In the tilt drive of a camera bracket this gear passes torque from the motor's pinion to a toothed sector, with ratios of 4 and 49/9. Along its own axis from the outer end of the outer bush, that 3.06 mm bush covers 0 to 1.9 mm, its inner mouth chamfered by 0.3 and the cap's wall 0.05 beyond its outer end, the 49-tooth sector 1.9 to 5.5 at 17.4 mm distance, the 10-tooth motor pinion 6.2 to 9.2 at 15.0 mm, and a second 3.06 mm bush 9.1 to 11.0, all teeth being of module 0.6 and 20 degrees, the sector shifted -0.5 and the pinion +0.5. The camera puts 46 N on the sector's mesh and a forcing hand about 200 N, of which the outer bush takes 34 and 150 N; it runs slowly in grease, and 30,000 are needed a year.

The ratios and distances give 40 teeth toward the motor and 9 toward the sector. A forcing hand's 200 N is too much for plastic teeth of this size, and 30,000 a year pays for a powder press, so it is sintered steel in one piece with its journals.

The 9-tooth pinion is only 4.32 mm across at the roots. Pressing a 3 mm journal beyond it would need a toothed tube as a punch, with a wall of (4.32 - 3) / 2 = 0.66 mm. So the pinion is pressed right to the end with a solid punch, and the journal is turned from its last 1.9 mm.

Bending at that journal's root under the hand is 150 x 1.1 / 2.65 = 62 MPa, and a 0.3 mm radius eases the corner. The inner journal is pressed; its chamfer ends in a 0.15 mm flat, so the punch has no feather edge. The bushes leave the gear 0.1 mm of float each way, but a journal that ended level with the outer bush would meet the cap after 0.05 mm and rub there. So its end stands 0.1 mm inside the bush's, and is faced so when the journal is turned; it clears the cap by 0.05 mm with the shoulder against the bush.

The part in CadQuery (millimetres):

```python
"""Idler gear. Wheel, pinion and both journals in one, round its own axis. The outer journal is turned from the pinion's end.
The gear's outer end stands at z = -15.4, 0.1 inside the outer bush's, and z rises from there toward the inner journal."""

from math import acos, cos, degrees, radians, sin, tan
import cadquery as cq

LEAD_IN = 0.3
MODULE, PRESSURE_ANGLE, SHIFT, BACKLASH = 0.6, 20, 0.5, 0.13
PINION_TOOTH, WHEEL_TOOTH = (0.85, 1.4), (1.1, 1.25)  # addendum and dedendum, in modules
IDLER_WHEEL_TEETH = 40
IDLER_PINION_TEETH = 9
IDLER_JOURNAL_D = 3
PUNCH_FLAT = 0.15
IDLER_Z = (-15.4, -13.5, -9.2, -6.5, -4.7)  # outer journal, pinion, wheel, inner journal, end
IDLER_ROOT_R, IDLER_EDGE = 0.3, 0.1  # at the shoulder and the end of the outer journal


def polar(r, angle):
    return r * cos(radians(angle)), r * sin(radians(angle))


def tooth_radii(teeth, shift):
    """Root and tip."""
    addendum, dedendum = PINION_TOOTH if shift > 0 else WHEEL_TOOTH
    return MODULE * (teeth / 2 + shift - dedendum), MODULE * (teeth / 2 + shift + addendum)


def gear(teeth, shift, z):
    """Involute teeth with one tooth on +x; a pinion's flanks run straight below the base circle."""
    pitch_r, pressure = MODULE * teeth / 2, radians(PRESSURE_ANGLE)
    base_r, (root_r, tip_r) = pitch_r * cos(pressure), tooth_radii(teeth, shift)
    thickness = MODULE * (radians(90) + 2 * shift * tan(pressure)) - BACKLASH / 2

    def half_angle(r):
        roll = acos(min(base_r / r, 1))
        return degrees(thickness / (2 * pitch_r) + tan(pressure) - pressure - tan(roll) + roll)

    start_r = base_r if shift > 0 else root_r
    flank = (root_r, start_r, (start_r + tip_r) / 2, tip_r)
    outline = cq.Workplane("XY", origin=(0, 0, z))
    for k in range(teeth):
        middle = 360 * k / teeth
        rising, falling = ([polar(r, middle + side * half_angle(r)) for r in flank] for side in (-1, 1))
        outline = outline.lineTo(*rising[0]) if k else outline.moveTo(*rising[0])
        if start_r > root_r:
            outline = outline.lineTo(*rising[1])
        outline = outline.threePointArc(rising[2], rising[3]).lineTo(*falling[3]).threePointArc(falling[2], falling[1])
        if start_r > root_r:
            outline = outline.lineTo(*falling[0])
    return outline.close()


def pressed_end(d, face, way):
    """The corners of a sintered journal's end: its chamfer ends in a flat, so that the punch has no feather edge."""
    r, back = d / 2, face + way * LEAD_IN
    return [(0, face), (r - PUNCH_FLAT - LEAD_IN, face), (r - PUNCH_FLAT, back), (r, back)]


def idler_blank():
    """As pressed: wheel, inner journal, and a pinion whose teeth run to the end, so that its punch is solid."""
    start, _, wheel, back, end = IDLER_Z
    journal = (
        cq.Workplane("XZ")
        .polyline([(0, back), (IDLER_JOURNAL_D / 2, back), *reversed(pressed_end(IDLER_JOURNAL_D, end, -1))])
        .close()
        .revolve(360, (0, 0, 0), (0, 1, 0))
    )
    return (
        gear(IDLER_WHEEL_TEETH, -SHIFT, wheel).extrude(back - wheel)
        .union(gear(IDLER_PINION_TEETH, SHIFT, start).extrude(wheel - start))
        .union(journal)
    )


start, pinion = IDLER_Z[:2]
r, beyond = IDLER_JOURNAL_D / 2, tooth_radii(IDLER_PINION_TEETH, SHIFT)[1] + 1
cut = (
    cq.Workplane("XZ")
    .moveTo(r - IDLER_EDGE, start)
    .lineTo(beyond, start)
    .lineTo(beyond, pinion)
    .lineTo(r + IDLER_ROOT_R, pinion)
    .tangentArcPoint((r, pinion - IDLER_ROOT_R), relative=False)
    .lineTo(r, start + IDLER_EDGE)
    .close()
    .revolve(360, (0, 0, 0), (0, 1, 0))
)

result = idler_blank().cut(cut)
```
